The carriage of a gantry loader is a welded steel frame. This member joins two of its cross members and stiffens the place where a hanging mast is guided. Measure x from its left end, and y and z from its axis.

- Cross members: 100 mm high, facing walls at x = 0 and 404, top and bottom at z = ±50, flush with this member.
- Bracket bars sit on its top and bottom from x = 0 to 70, between y = 15 and 40.
- A bearing plate lies under it from x = 160 to 330.
- A drive pad may sit on the side face at y = -40, from x = 274 to 384; the bars' outer edge is flush with the face at y = 40.
- Worst load: about 6 kN m of bending in the vertical plane, when the carriage runs into its end buffers.
- Dusty indoor hall; 80 a year.

The neighbours need flat faces at z = ±50 and y = ±40, so a 100 × 80 rectangular tube standing on edge meets all of them without packing. I use S235 because everything around it is welded steel, and saw it square to 404 mm.

With a 4 mm wall the section modulus is about 37,900 mm³. The 6 kN m then gives 158 MPa, below S235's yield of 235 MPa.

Welding both ends to the cross members closes the hollow. One 6.6 mm hole lets it breathe. It goes through the lower wall at x = 120, in the open stretch between the bracket bar, which ends at 70, and the bearing plate, which starts at 160. The other faces stay whole.

The model, in CadQuery:

```python
"""Stringer. Its length runs along z from the left end, and x points up: the brief's x, y and z are z, -y and x here."""

import cadquery as cq

GUIDE = {  # profile rails: rail (width, height, waist), holes (pitch, screw, sink), block (height, gap, width, body, flange, length, steel), its taps (along, across, thread, depth)
    30: dict(rail=(28, 26, 20.5), holes=(80, 8, 12), block=(42, 6, 90, 58, 16, 120.4, 93), taps=(52, 72, 10, 16)),
    25: dict(rail=(23, 22, 16.6), holes=(60, 6, 9), block=(36, 5.5, 70, 47, 14, 84, 58), taps=(45, 57, 8, 14)),
    20: dict(rail=(20, 17.5, 14.6), holes=(120, 5, 8.5), block=(30, 4.6, 44, 44, 8, 77.5, 50.5), taps=(36, 32, 5, 6))}
VENT = 6.6  # lets a welded hollow breathe
CAR_X = -1180
CAR_TUBE = (100, 80, 4)
MAST_X = -1445
MAST_TUBE = (80, 80, 3)
MAST_STRIP = (40, 10)
MAST_FACE = MAST_X + MAST_TUBE[0] / 2
Z_RAIL_X = MAST_FACE + MAST_STRIP[1]
GUIDE_X = Z_RAIL_X + GUIDE[25]["block"][0]
GUIDE_PLATE = (770, 110, 20)
MOUNT_PAD = (110, 80, 15)
MIDDLE_X = GUIDE_X + GUIDE_PLATE[2] + MOUNT_PAD[2]  # left face of the middle cross tube
CROSS_TUBES = (CAR_X - 380, MIDDLE_X + CAR_TUBE[1] / 2, CAR_X + 380)
STRINGER_L = CROSS_TUBES[2] - CROSS_TUBES[1] - CAR_TUBE[1]


def tube(section, length):
    width, height, wall = section
    bore = (
        cq.Workplane("XY")
        .rect(width - 2 * wall, height - 2 * wall)
        .extrude(length)
        .edges("|Z")
        .fillet(wall)
    )
    return (
        cq.Workplane("XY")
        .rect(width, height)
        .extrude(length)
        .edges("|Z")
        .fillet(2 * wall)
        .cut(bore)
    )


vent = cq.Workplane("YZ", origin=(0, 0, 120)).circle(VENT / 2).extrude(-CAR_TUBE[0])
stringer = tube(CAR_TUBE, STRINGER_L).cut(vent)

result = stringer
```
